A truck charges through flat copper strips on its nose. This part takes the current from one strip to the cable behind the wall.

Measure from the strip's back face. The strip is 4 mm thick with a 12 mm hole, and nothing may stand proud of its front, where the dock's contact slides. Behind it comes an insulating block with a 16 mm hole, 14 mm deep, then a 6 mm steel wall with a 26 mm hole. The wall is at chassis potential and must not be touched. Behind the wall a cable lug 2 mm thick is held by an M6 × 16 screw over a 1.5 mm spring washer.

It carries 40 A for hours, and the joints must not loosen as the plastic warms and creeps. 400 a year.

Creeping plastic must stay out of the current path, so both joints are metal to metal: a nose silver brazed into the strip, and the lug screwed hard against the stud's back.

I turn it from C360 brass bar, which cuts and taps cleanly. The nose is 11.9 mm across, leaving 0.1 mm for the braze in the 12 mm hole, and 4 long, so it ends flush with the strip. The body is 15 across. That gives a shoulder against the strip, passes the 16 mm hole, and leaves 5.5 mm of air to the steel wall.

At 28 mm long it brings the lug 8 mm clear of the wall. The M6 hole is 16 deep; the screw uses 12.5 of it. Round the thread 148 mm² of brass remain, so the stud's resistance is about 13 µΩ and 40 A warms it by only 0.02 W.

The model, in OpenSCAD:

```openscad
// Contact stud.
// Its nose is silver brazed into the strip, and the lug is screwed to its back: no plastic lies in the joint.

$fn = 96;

STRIP_T = 4;
STUD_NOSE = 12;
CONTACT_D = 15;
CONTACT_L = 28;
CONTACT_TAP = 16;
BRAZE_GAP = 0.1;

// A turned piece, its half section through [diameter, z].
module turned(points) {
    rotate_extrude()
        polygon([for (p = points) [p[0] / 2, p[1]]]);
}

module contact_stud() {
    nose = STUD_NOSE - BRAZE_GAP;
    turned([
        [0, STRIP_T],
        [nose - 1, STRIP_T],
        [nose, STRIP_T - 0.5],
        [nose, 0],
        [CONTACT_D, 0],
        [CONTACT_D, -CONTACT_L],
        [6, -CONTACT_L],
        [6, CONTACT_TAP - CONTACT_L],
        [0, CONTACT_TAP - CONTACT_L]
    ]);
}

contact_stud();
```
